A robot's cable harness passes through the middle of a hollow, grease-filled reducer. This part keeps cables and grease apart. It is fixed to the reducer's output and turns with it. Positions run from the output face inward, on the reducer's axis.

- Output: bore 80 mm with an O-ring at its mouth; four M4 threads on a 96 circle at 45°; an M8 grease drain at radius 49, at 270°, which must stay reachable.
- The deck round the output face leaves a hole of 116.
- The input shaft, bore 95, spins round it.
- A lip seal for an 80 shaft sits 153 to 161 deep; the gear housing ends at 170.
- A plastic bush of 72 outside pushes into each end. Its bead, 0.4 high, lies 8 to 11 from the mouth and must hold it in the cold.
- The harness wants all the bore it can get.
- Two per robot, 800 a year.

Output bore and lip seal both fix the outside at 80 mm, and the bushes fix the inside at 72. That leaves a 4 mm wall, turned from C45 hollow bar. Steel gives the seal a firm running surface and keeps so thin a tube stiff.

The tube reaches 168 mm from the output face: 7 past the seal and 2 short of the housing's end. A flange 112 across and 5 thick covers the O-ring and clears the deck's hole by 2 mm all round. It has four holes for M4 screws and one of 9 mm over the grease drain, so grease can be let out with the sleeve in place.

Near each mouth I turn a groove 0.6 deep and 3.4 wide. The bush's bead snaps in with 0.2 mm of play and holds when the press fit slackens. Under the groove, 3.4 mm of wall remains.

The part in build123d (millimetres):

```python
"""Main cable sleeve. Z = 0 is the output face and Z points out of the reducer, so depths inward are negative."""

import math
from dataclasses import dataclass
from types import SimpleNamespace as Sizes
from build123d import *

@dataclass
class Holes:
    """Like holes. Each place is a mouth, with Z out of the metal."""
    places: list
    d: float
    depth: float
    thread: float = 0        # tapped length
    recess: tuple = (0, 0)   # counterbore: diameter, depth
    sink: float = 0          # diameter of a 90 degree countersink
    reamed: bool = False
    pitch: float = 0         # of a fine thread
    point: float = 140       # angle of the drill

    @property
    def drill(self):
        return self.d - self.pitch if self.pitch else TAP_DRILL[self.d] if self.thread else round(round(self.d) - (0.2 if self.d > 5 else 0.1), 1) if self.reamed else self.d

    def seats(self, frame=Location()):
        """Where the heads of the screws bear."""
        return [frame * p * Pos(0, 0, -self.recess[1] - SUNK * bool(self.sink and not self.thread)) for p in self.places]


def polar(r, angle):
    return r * math.cos(math.radians(angle)), r * math.sin(math.radians(angle))


def circle_of(r, count, start=0):
    return [polar(r, start + 360 * k / count) for k in range(count)]


def from_above(z, points, frame=Location()):
    return [frame * Pos(x, y, z) for x, y in points]


def passing(places, d, depth, recess=0, sunk=False):
    return Holes(places, CLEARANCE[d], depth, recess=(COUNTERBORE[d], recess) if recess else (0, 0), sink=(2.24 * d + 2 * SUNK) * sunk)


TAP_DRILL = {3: 2.5, 4: 3.3, 5: 4.2, 6: 5, 8: 6.8, 10: 8.5, 12: 10.2, 16: 14, 20: 17.5}
CLEARANCE = {3: 3.4, 4: 4.5, 5: 5.5, 6: 6.6, 8: 9, 10: 11, 12: 13.5, 16: 17.5, 20: 22}
COUNTERBORE = {4: 8, 5: 10, 6: 11, 8: 14}
SUNK = 0.4        # countersunk heads lie under the surface
FIT = 0.02        # a side, off every pilot
LEAD = 0.5        # lead-in chamfers
UNREAMED = 0.5    # at the floor of a reamed hole
MAIN = Sizes(name="Main", case_r=160, flange=48, body_r=135, length=112, carrier_r=120, bolt=12, bolt_r=148, out_bolt=16, out_r=98,
             seal_r=172.5, well_r=167, deck=25, washer=(8.5, 15, 3), dog=20, dog_r=11, pocket_r=179, shoe=10, pad=60, rim_bolt=8)
SLEEVE_R = 40
SLEEVE_BORE_R = 36
SLEEVE_FLANGE_R = 56
SLEEVE_FLANGE = 5
BEAD, BEAD_AT, BEAD_LAND, BEAD_RAMP, BEAD_PLAY = 0.4, 8, 1, 2, 0.2  # a bead on each bush snaps into a groove of the sleeve, and holds it hot or cold
BEAD_END = BEAD_AT + BEAD_LAND + BEAD_RAMP
SLEEVE_SCREWS = circle_of(48, 4, 45)
DRAIN = [(0, -49)]
GEAR_CASE = 58
FLIP = Rot(180, 0, 0)
SLEEVE_HOLES = passing(from_above(SLEEVE_FLANGE, SLEEVE_SCREWS), 4, SLEEVE_FLANGE)
DRAIN_HOLE = passing(from_above(SLEEVE_FLANGE, DRAIN), 8, SLEEVE_FLANGE)


def sleeve_end(size):
    return 2 - size.length - GEAR_CASE


def sleeve_mouths(size):
    return Pos(0, 0, SLEEVE_FLANGE), Pos(0, 0, sleeve_end(size)) * FLIP


def bead_grooves(size):
    """Floor, from and to of the groove in each mouth."""
    return [(SLEEVE_BORE_R + BEAD + BEAD_PLAY, *[(mouth * Pos(0, 0, -deep)).position.Z for deep in (BEAD_AT - BEAD_PLAY, BEAD_END + BEAD_PLAY)]) for mouth in sleeve_mouths(size)]


def cable_sleeve_section(size):
    end = sleeve_end(size)
    return [(SLEEVE_BORE_R, end, LEAD), (SLEEVE_R - FIT, end, 1), (SLEEVE_R - FIT, 0), (SLEEVE_FLANGE_R, 0), (SLEEVE_FLANGE_R, SLEEVE_FLANGE, LEAD), (SLEEVE_BORE_R, SLEEVE_FLANGE, LEAD)]


def chamfered(section):
    """The corners of a turned section, with its chamfers cut."""
    points = []
    for before, corner, after in zip([section[-1], *section], section, [*section[1:], section[0]]):
        at = Vector(*corner[:2])
        ends = [at + (Vector(*n[:2]) - at).normalized() * corner[2] for n in (before, after)] if len(corner) > 2 else [at]
        points += [(p.X, p.Y) for p in ends]
    return points


def turned(section, frame=Location(), mode=Mode.ADD):
    """Revolves a section about the frame's Z."""
    with BuildSketch(Plane(frame * Rot(90, 0, 0))) as half:
        Polygon(*chamfered(section), align=None)
    revolve(half.sketch, Axis(frame), mode=mode)


def disc(r, z0, z1, frame=Location(), mode=Mode.ADD):
    turned([(0, z0), (r, z0), (r, z1), (0, z1)], frame, mode)


def drilled(*patterns):
    for h in patterns:
        wide, deep = h.recess
        full = h.thread or h.depth - UNREAMED * h.reamed
        mouth = [(wide / 2, 0), (wide / 2, -deep), (h.d / 2, -deep)] if deep else [(h.sink / 2, 0), (h.d / 2, (h.d - h.sink) / 2)] if h.sink else [(h.d / 2, 0)]
        point = [(h.drill / 2, -full), (h.drill / 2, -h.depth), (0, -h.depth - h.drill / 2 / math.tan(math.radians(h.point / 2)))] if h.depth > full else [(0, -full)]
        with BuildPart(mode=Mode.PRIVATE) as hole:
            turned([(0, 0), *mouth, (h.d / 2, -full), *point])
        add([p * hole.part for p in h.places], mode=Mode.SUBTRACT)


size = MAIN

with BuildPart() as sleeve:
    turned(cable_sleeve_section(size))
    for groove in bead_grooves(size):
        disc(*groove, mode=Mode.SUBTRACT)
    drilled(SLEEVE_HOLES, DRAIN_HOLE)

result = sleeve.part
```
